Glass flanges in a rotary evaporator are clamped against metal by hand-tightened threaded rings. A soft layer goes between, in two places.
- Place one: a steel recess 52 mm across; on the layer sits a glass flange 51 mm across, whose 22 mm shaft runs into it with a fillet of 1.5 mm radius.
- Place two: an aluminium recess 52 mm across with a 34 mm bore; on the layer lies the 51 mm rim of a plastic lip seal, whose 25.2 mm body passes through.
- Both places allow 1.5 mm of height.
- It must press the seal's rim evenly against a glass flange under vacuum.
- Vapour of ethanol, hexane and toluene may reach it.
- 600 a year, one pattern for both places.

One ring has to serve both seats. Fluororubber stands the three solvents and stays springy, and a flat ring is simply die cut from 1.5 mm sheet.

The bore comes from the two things that pass through it. The glass fillet reaches 22 + 2 x 1.5 = 25 mm, and the seal's body is 25.2 mm. A 26 mm bore clears both, so the flange rests on its flat face and not on the fillet, where glass would crack.

Outside, 51 mm matches the flange and the seal's rim and leaves 0.5 mm all round in the recess, so the rubber can spread a little when it is squeezed. There are no other holes and no steps, and either face may go up, so it can't be fitted wrongly after cleaning.

The part in build123d (millimetres):

```python
"""Cushion."""

from math import hypot, radians, sin, tan
from build123d import *

GLASS_FLANGE_R = 25.5
CUSHION_BORE, CUSHION_T = 26, 1.5  # one keeps the glass off the hub, one backs the rim of the lip seal


def arcs(points):
    """The profile with each rounded corner worked out as an arc."""
    out = []
    for i, p in enumerate(points):
        if len(p) != 3:
            out.append(p)
            continue
        corner = Vector(p[:2])
        a, b = [(Vector(q[:2]) - corner).normalized() for q in (points[i - 1], points[(i + 1) % len(points)])]
        half = radians(a.get_angle(b)) / 2
        start, end = corner + a * p[2] / tan(half), corner + b * p[2] / tan(half)
        mid = corner + (a + b).normalized() * p[2] * (1 / sin(half) - 1)
        out += [(start.X, start.Y), (end.X, end.Y, mid.X, mid.Y)]
    return out


def path(points, close=False):
    points = arcs(points)
    pairs = zip(points, points[1:] + [points[0][:2]] * close)
    return Wire([Edge.make_three_point_arc(a[:2], b[2:], b[:2]) if len(b) == 4 else Edge.make_line(a[:2], b) for a, b in pairs if hypot(a[0] - b[0], a[1] - b[1]) > 1e-6])


def outline(points):
    face = Face(path(points, close=True))
    return face if face.normal_at().Z > 0 else -face


def turned(section):
    with BuildPart() as body:
        with BuildSketch(Plane.XZ):
            add(section if isinstance(section, Face) else outline(section))
        revolve(axis=Axis.Z)
    return body.part


def bored(points, d):
    return turned([(d / 2, points[0][1]), *points, (d / 2, points[-1][1])])


bore = CUSHION_BORE
d = 2 * GLASS_FLANGE_R
z0 = 0
z1 = CUSHION_T

result = bored([(d / 2, z0), (d / 2, z1)], bore)
```
